A prosthetic finger's first segment hangs on two separate pivots, one each side, because a gear wheel turns between them. Design that pivot.

Measure outward from the face of the fixed aluminium cheek. The cheek is 2.7 mm thick and can be tapped to suit; the wheel runs 0.1 mm behind it, so nothing may stick through. The segment's ear carries a bronze bush of 4.52 mm bore, from 0.05 to 1.3 mm. Outside it, a round recess 6.6 mm across runs from 1.3 mm to the ear's face at 2.2 mm. The next finger is 2 mm further out.

The ear turns 90° and must stay free when the pivot is tight. The worst load is 280 N across each pivot. It gets wet, and has to come out with a hand tool. 960 a year.

Bearing, stop and fastening fit in one turned piece, a shoulder screw in stainless 303.

The shoulder is 4.46 mm in diameter, a running fit in the bush. It is 1.35 mm long, so it tightens against the cheek while the head stays 0.05 mm clear of the recess. The head is 6.4 mm across and only 0.9 mm high, nearly flush, with a 0.6 mm screwdriver slot.

The thread may be no longer than the cheek, 2.7 mm. M2.5 with the fine 0.35 mm pitch fits more turns into that length than the standard 0.45 mm. A 0.8 mm relief lets the shoulder seat fully.

That relief, 2 mm across, is the weakest section. The load acts about 0.68 mm out and tilts the screw with 280 × 0.68 = 190 N mm. The load also has to cross the relief to reach the thread. It shears the relief with 280/3.14 = 89 MPa, and bends it between shoulder and thread with 280 × 0.8/2 = 112 N mm, which is 112/0.785 = 143 MPa. The shoulder, 2.23 mm in radius, takes both moments on the cheek if the screw is tightened to more than (190 + 112)/2.23 = 135 N. A torque of 0.1 N m gives about 200 N, or 64 MPa, and so 64 + 143 = 207 MPa at the relief's surface. Annealed 303 yields at about 240 MPa: the screw holds, but with little to spare, so it should not be tightened much harder. Thread-locker keeps the screw from turning out with the finger.

CAD program (CadQuery, mm):

```python
"""Knuckle screw."""

import cadquery as cq

EAR_HALF = 7.4
CHEEK_HALF = 5.2
KNUCKLE_SCREW_HEAD, KNUCKLE_SCREW_SLOT = (6.4, 0.9), (0.6, 0.5)
KNUCKLE_SCREW_SHOULDER, KNUCKLE_SCREW_LENGTH, KNUCKLE_SCREW_RELIEF, KNUCKLE_THREAD = 4.5, 2.7, 0.8, (2.5, 0.35)
PLAY = 0.04


def knuckle_screw_outline():
    (head, height), shoulder = KNUCKLE_SCREW_HEAD, (KNUCKLE_SCREW_SHOULDER - PLAY) / 2
    under, top = EAR_HALF - CHEEK_HALF - height + 0.05, EAR_HALF - CHEEK_HALF + 0.05
    r, root, tip = KNUCKLE_THREAD[0] / 2, KNUCKLE_THREAD[0] / 2 - 0.25, -KNUCKLE_SCREW_LENGTH
    return [(0, tip), (root, tip), (r, tip + r - root), (r, -KNUCKLE_SCREW_RELIEF), (root, -KNUCKLE_SCREW_RELIEF), (root, 0), (shoulder, 0), (shoulder, under), (head / 2, under), (head / 2, top - 0.2), (head / 2 - 0.2, top), (0, top)]


part = cq.Workplane("XZ").polyline(knuckle_screw_outline()).close().revolve(360, (0, 0), (0, 1))

top, (width, depth) = knuckle_screw_outline()[-1][1], KNUCKLE_SCREW_SLOT
slot = cq.Workplane("XY", origin=(0, 0, top - depth)).box(8, width, depth, centered=(True, True, False))

result = part.cut(slot)
```
